The foot of a drone's leg joins a sloping strut to a skid and rests on the ground.

Coordinates: x outward, z up from the ground.
- Strut: flat bar 38.1 mm wide and 6.35 mm thick, leaning outward 30 degrees on its way down. Its lower end's outer edge is at x = 183.5, z = 45.7. It has countersunk holes for M4, 8 mm from that end (two, 10 mm either side of the middle) and 22 mm from it (one, in the middle).
- Skid: a flat strip laid on top of the foot, with 4.5 mm holes at x = 148.5 and 157.5.
- A 2 mm rubber pad, 22 mm long, goes underneath from x = 144 to 166.
- Landing: 400 N upward, anywhere on the pad.
- It should slide over stubble without digging in.

Quantity: 2,400 a year.

The skid lies inboard of the strut's end, so the foot has to turn back under the leg. That hook is the same across its width: it is extruded in 6061, sawn to the strut's 38.1 mm and drilled.

Its upper tongue lies behind the strut, 31 mm long and 6 mm thick, with three M4 threads. Below it a ledge takes the strut's end, so landing loads go into metal and not through the screws alone. The outer faces of strut and foot are flush. From there the section curves inward on a 24 mm radius, which rides over stubble.

The flat base is 6 mm thick, enough for 1.5 diameters of M4 thread under the skid. With 400 N at the pad's inner edge, 23 mm from the start of the bend, it sees 400 x 23 / 229 = 40 MPa there. A little way into the bend, where the lever has grown faster than the thickness, the stress reaches about 50 MPa.

The tongue sees more, as it is only 6 mm thick again. At its two lower threads the lever is 27.4 mm and the holes leave 30.1 mm of width, so bending gives 400 x 27.4 / 181 = 61 MPa. The strut's end presses on the ledge with 346 N, 3 mm off the tongue's middle, which adds 6. These 67 MPa are the foot's peak, well under the 240 MPa at which 6061-T6 yields.

The part in build123d (millimetres):

```python
"""Foot."""

import math
from build123d import *

ARM_Z = 385  # height of the arms' axes
PLATE_T, PLATE_GAP = 2.5, 38
PLATE_Z = PLATE_GAP / 2 + PLATE_T  # the plates' outer faces
LEG_LEAN = 30
STRUT_W = 38.1
STRUT_T = 6.35
STRUT_FROM = 11
STRUT_L = 356
FOOT_LAP = 31
TOP_HOLES, FOOT_HOLES = ((15, 10), (15, -10), (29, 0)), ((8, 10), (8, -10), (22, 0))  # from each end, and across
KNEE_T = 11
FOOT_R, FOOT_T, FOOT_END, SOLE_T = 24, 6, 143, 2
SKID_SCREWS = (148.5, 157.5)


def sin(a):
    return math.sin(math.radians(a))


def cos(a):
    return math.cos(math.radians(a))


def tan(a):
    return math.tan(math.radians(a))


def rounded(points, r=0, plane=Plane.XY):
    """A face through corners (u, v) or (u, v, radius); r is the radius of those that name none."""
    edges, ends = [], []
    for a, b, c in zip(points[-1:] + points[:-1], points, points[1:] + points[:1]):
        at, radius = Vector(*b[:2]), b[2] if len(b) > 2 else r
        u, v = (Vector(*a[:2]) - at).normalized(), (Vector(*c[:2]) - at).normalized()
        half = u.get_angle(v) / 2
        ends.append((at + u * (radius / tan(half)), at + (u + v).normalized() * (radius / sin(half) - radius), at + v * (radius / tan(half)), radius))
    for (start, middle, end, radius), following in zip(ends, ends[1:] + ends[:1]):
        if radius:
            edges.append(Edge.make_three_point_arc(start, middle, end))
        if (following[0] - end).length > 1e-5:
            edges.append(Edge.make_line(end, following[0]))
    return plane.location * Face(Wire(edges))


def half_section(profile):
    """The sketch of a round piece, from corners (r, z) or (r, z, radius)."""
    return rounded(list(profile), plane=Plane.XZ)


def spun(profile, at=(0, 0, 0)):
    """A body of revolution about z."""
    return Pos(*at) * Solid.revolve(half_section(profile), 360, Axis.Z)


def pin(d, z0, z1, at=(0, 0), draft=0):
    """A round pin, d across at z0, which narrows toward z1 by its draft."""
    return spun([(0, z0), (d / 2, z0), (d / 2 - abs(z1 - z0) * tan(draft), z1), (0, z1)], (*at, 0))


LEG_Z = ARM_Z - PLATE_Z


def slant(down, behind=0.0):
    """x and z of a point so far down the strut's outer face from the lower plate, and so far behind it."""
    return down * sin(LEG_LEAN) - behind * cos(LEG_LEAN), LEG_Z - down * cos(LEG_LEAN) - behind * sin(LEG_LEAN)


def slant_at(z, behind=0.0):
    return (LEG_Z - z) * tan(LEG_LEAN) - behind / cos(LEG_LEAN), z


def on_strut(down, across=0.0, behind=0.0):
    """A frame on the strut: x down it, z out of its face."""
    x, z = slant(down, behind)
    return Plane((x, across, z), x_dir=(sin(LEG_LEAN), 0, -cos(LEG_LEAN)), z_dir=(cos(LEG_LEAN), 0, sin(LEG_LEAN))).location


def strut_holes():
    """Down the strut and across it: three at the top, then three at the foot."""
    return [*TOP_HOLES, *[(STRUT_L - x, y) for x, y in FOOT_HOLES]]


def foot_section():
    end, back, top = STRUT_FROM + STRUT_L, STRUT_T + FOOT_T, SOLE_T + FOOT_T
    return [(FOOT_END, top, 0.5), (FOOT_END, SOLE_T, 0.5), (*slant_at(SOLE_T), FOOT_R), slant(end), slant(end, STRUT_T), (*slant(end - FOOT_LAP, STRUT_T), 0.5), (*slant(end - FOOT_LAP, back), 0.5), (*slant_at(top, back), FOOT_R - 10)]


section = foot_section()
strut_screws = strut_holes()[3:]
upright_holes = [pin(4, SOLE_T - 1, SOLE_T + FOOT_T + 1, (x, 0)) for x in SKID_SCREWS]

with BuildPart() as part:
    extrude(rounded(section, plane=Plane.XZ), STRUT_W / 2, both=True)
    add([on_strut(STRUT_FROM + x, y) * pin(4, -STRUT_T + 1, -STRUT_T - KNEE_T - 1) for x, y in strut_screws], mode=Mode.SUBTRACT)
    add(upright_holes, mode=Mode.SUBTRACT)

result = part.part
```
